The fingers of our wearable hand are worked by rockers, each made of two 4 mm cheeks. A rocker turns on a fixed 2 mm pin between two rails that stand 16.5 mm apart. The cheeks fill only half of that width, so the rocker can wander and tilt. Design a piece that takes up the rest, two to a rocker, and always moves with the cheeks.

The cheeks have a hole for a second 2 mm pin, 5.5 mm above the pivot. Links start to pass 18 mm above the pivot, so stay below 15 mm. The pivot carries about 8 N. No glue, and pupils fit these by hand. There are eight rockers in a hand, which makes 80,000 pieces a year.

Loose washers would fill the gap, but they wouldn't turn with the rocker, and the cheeks could still shift against each other. This foot has two holes instead. The pivot hole is drilled 2.2 mm and runs free. The one 5.5 mm above it is 1.9 mm and grips a toothpick that goes through the cheeks and both feet, so four layers become one hub.

It is laser cut from 4 mm birch plywood, the same sheet as the cheeks. Four layers then take 16 mm of the 16.5 mm bay, which leaves 0.5 mm to run in.

The outline is two circles joined by tangents, with radii of 4.5 mm at the pivot and 3.5 mm at the upper pin. That leaves about 3.4 mm of wood between the holes and at least 2.5 mm round them. The top ends at 9 mm, well under the links. Both faces are alike, but the wide end must go on the pivot, as the smaller hole would grip it.

CAD program (CadQuery, mm):

```python
"""Rocker foot."""

from math import asin, cos, degrees, dist, radians, sin
import cadquery as cq

PLY = 4
TIGHT = 1.9  # hole that grips a toothpick; drilled in a jig, as the laser pierces nothing under 0.7 x the thickness
FREE = 2.2  # hole that turns on a toothpick; drilled as well
EYE = 4.5  # radius of the wide end, round the pivot
FOOT_PIN = (0, 5.5)  # pins a rocker's four layers into one hub behind the rail
TIP = 3.5  # radius of the narrow end, round the foot pin


def polar(r, angle, about=(0, 0)):
    return about[0] + r * cos(radians(angle)), about[1] + r * sin(radians(angle))


lean = degrees(asin((EYE - TIP) / dist((0, 0), FOOT_PIN)))  # angle at which the straight sides touch both ends

result = (
    cq.Workplane("XY")
    .moveTo(*polar(EYE, 180 - lean))
    .threePointArc(polar(EYE, -90), polar(EYE, lean))
    .lineTo(*polar(TIP, lean, FOOT_PIN))
    .threePointArc(polar(TIP, 90, FOOT_PIN), polar(TIP, 180 - lean, FOOT_PIN))
    .close()
    .pushPoints([(0, 0)])
    .circle(FREE / 2)
    .pushPoints([FOOT_PIN])
    .circle(TIGHT / 2)
    .extrude(PLY)
)
```
